A robot's upper arm holds its elbow in a fork, and we need the driven side of it, 300 a year. Take the elbow axis and the arm's middle plane as datum. The elbow drive's output face lies 23 mm from that plane, with a 12 mm pilot bore, six M2.5 threads on a 20 mm circle and one 2 mm dowel on the same circle, toward the shoulder. Further up sits the upper arm's drive, a 44 mm square block centred 69 mm from the axis; its flank is 22 mm from the plane and has M2.5 threads at 61 and 77 mm, 13.5 mm to each side. The elbow gives up to 7 Nm. A cover is screwed on outside with four M2.5, at 16 and 30 mm from the axis and 10 mm to each side.

The two seats differ by 1 mm in height, so the cheek is milled with a step: 5 mm thick over the elbow, and 6 mm from 46 mm upward, where it lies on the upper block's flank. Its outer face stays flat for the cover.

It has a round end of 16.5 mm radius and widens to 36 mm, which puts 4.5 mm between the centres of the flank screws and the edge. Two windows take out about 13 g. Beside the larger one, 27 mm wide, two strips of 4.5 mm remain. At 7 Nm they see about 11 MPa in bending, little for 7075.

An 11.98 mm pilot centres the cheek on the output, and the dowel only sets its angle. All structural screws are countersunk, so the cover can lie flat over them.

The model, in CadQuery:

```python
"""Elbow drive cheek."""

import cadquery as cq

UPPER_ARM = 118
SADDLE_WEB = 4
PILOT_DEPTH = 2.5
LEAD_IN = 0.3
PILOT_PLAY = 0.02
DOWEL_PLAY = 0.1

# The arm's drive module
width = 44  # across the flats
face = 23  # centre to output face
screw = 2.5  # in flanks and output
across = 13.5  # flank holes from the middle
along = 8
flange = 30
bolt_circle = 20
pilot = 12
dowel = 2
cheek = 5
half = width / 2
outside = face + cheek

ARM_YAW_Z = half + SADDLE_WEB + face
CLEARANCE = 2.9
HEAD = 2.24 * screw

middle = UPPER_ARM - ARM_YAW_Z
top = middle + along + 5
pad = middle - half - 1
radius = flange / 2 + 1.5

# A round end about the origin that runs on through the corners
part = (
    cq.Workplane("XY", origin=(0, 0, half))
    .moveTo(0, radius)
    .lineTo(20, radius)
    .lineTo(34, 18)
    .lineTo(top, 18)
    .lineTo(top, -18)
    .lineTo(34, -18)
    .lineTo(20, -radius)
    .lineTo(0, -radius)
    .threePointArc((-radius, 0), (0, radius))
    .close()
    .extrude(outside - half)
)
part = part.edges("|Z").filter(lambda e: 19 < e.Center().x < 35).fillet(30)
part = part.edges("|Z and >X").fillet(3)

# Only the pad reaches down to the flank of the module
part = part.cut(
    cq.Workplane("XY", origin=(-half, -half, half))
    .box(pad + half, width, face - half, centered=False)
)

# they only save weight
for u0, u1, v, r in ((62, 78, 8, 4), (38, 58.5, 13.5, 3.5)):
    window = (
        cq.Workplane("XY", origin=((u0 + u1) / 2, 0, half))
        .rect(u1 - u0, 2 * v)
        .extrude(outside - half)
        .edges("|Z")
        .fillet(r)
    )
    part = part.cut(window)

# The pilot centres the cheek on the output
tip = face - PILOT_DEPTH + 0.5
spigot = (
    cq.Workplane("XY", origin=(0, 0, tip))
    .circle((pilot - PILOT_PLAY) / 2)
    .extrude(face - tip)
    .faces("<Z")
    .chamfer(LEAD_IN)
)
part = part.union(spigot)

# Countersunk screws into the elbow module's flank
part = (
    part.faces(">Z")
    .workplane(origin=(middle, 0, outside))
    .rarray(2 * along, 2 * across, 2, 2)
    .cskHole(CLEARANCE, HEAD, 90)
)

# Countersunk screws into the output
part = (
    part.faces(">Z")
    .workplane(origin=(0, 0, outside))
    .polarArray(bolt_circle / 2, 30, 360, 6)
    .cskHole(CLEARANCE, HEAD, 90)
)

# Tapped holes for the arm cover
part = (
    part.faces(">Z")
    .workplane(origin=(0, 0, outside))
    .pushPoints([(x, y) for x in (16, 30) for y in (10, -10)])
    .hole(screw)
)

# The dowel only clocks the cheek
result = (
    part.faces(">Z")
    .workplane(origin=(0, 0, outside))
    .pushPoints([(bolt_circle / 2, 0)])
    .hole(dowel + DOWEL_PLAY)
)
```
